At the bend of a parcel conveyor, two 6 mm side plates lie in one plane with a gap between them, and this part joins them once the slope has been set between 6 and 15°. Measured in mm back down the incline from the drive bed's joint, and down from the bed's top, the drive's plate ends at 190 and has M10 bolts at 56 and 105, each 28 and 70 deep; the other plate starts at about 252 and has M10 bolts at 365 and 565, 50 deep, which pass through arc slots 11 wide. The 1.99 m between supports carries an estimated 200 kg/m, so the joint may see 1.96 × 1,990² / 8 = 0.97 kN m, shared by the conveyor's two sides; 600 are needed a year.

A flat strap across the gap is enough, because both side plates lie in the same plane. It is laser-cut from 6 mm S235 and powder-coated, and having no bends it fits either side of the conveyor.

It measures 570 × 74. Its six holes are plain 11 mm rounds: the adjustment lies in the arc slots behind, and here the nuts bear on solid metal round a hole. Tightening them grips the slotted plate between bed and strap.

Half the moment is 485 N m. Through a pair of bolt holes the strap has a section modulus of about 3,870 mm³, so it sees at most 485,000 / 3,870 = 125 MPa, against a yield of 235. The two bolts in the arc slots stand 200 apart and each hold 485 / 0.2 = 2.4 kN. The outer bolt rows keep 16 from hole centre to edge.

The part in build123d (millimetres):

```python
"""Pivot plate. Y runs up the incline, with the drive bed's joint at Y = 305; Z = 0 is the bed's top."""

from build123d import *

CLEAR = {4: 4.5, 5: 5.5, 6: 6.6, 8: 9, 10: 11, 12: 13.5, 16: 17.5}
DRIVE_S = 305
ROWS = (-28, -70)  # bolt rows in the bed's side
SPLICE_BOLTS = (56, 105)  # from a bed's end
SPLICE_Z = (-86, -12)
PLATE_T = 6
CLAMP_BOLTS = ((-60, -50), (-260, -50))
PIVOT_PLATE_S = (-290, 280)


def outline(*points, r=0):
    """A polygon that faces +Z, with corners of radius r."""
    area = sum(a[0] * b[1] - b[0] * a[1] for a, b in zip(points, (*points[1:], points[0])))
    with BuildSketch() as shape:
        Polygon(*(points if area > 0 else points[::-1]), align=None)
        if r:
            fillet(shape.vertices(), r)
    return shape.sketch


def oblong(u0, u1, v0, v1, r=0):
    return outline((u0, v0), (u1, v0), (u1, v1), (u0, v1), r=r)


def holes(points, d, travel=0, angle=0):
    """Round holes, or slots in which a bolt has that travel."""
    with BuildSketch() as pattern:
        with Locations(*points):
            if travel:
                SlotCenterToCenter(travel, d, rotation=angle)
            else:
                Circle(d / 2)
    return pattern.sketch


def side(x):
    """The upright plane along the belt at x; its sketches are in y and z."""
    return Plane.YZ.offset(x)


def pairs(places):
    return [(y, z) for y in places for z in ROWS]


PIVOT_BOLTS = pairs(DRIVE_S - d for d in SPLICE_BOLTS)

with BuildPart() as plate:
    extrude(side(0) * oblong(*PIVOT_PLATE_S, *SPLICE_Z, r=12), PLATE_T / 2, both=True)
    extrude(side(0) * holes([*PIVOT_BOLTS, *CLAMP_BOLTS], CLEAR[10]), PLATE_T, both=True, mode=Mode.SUBTRACT)

result = plate.part
```
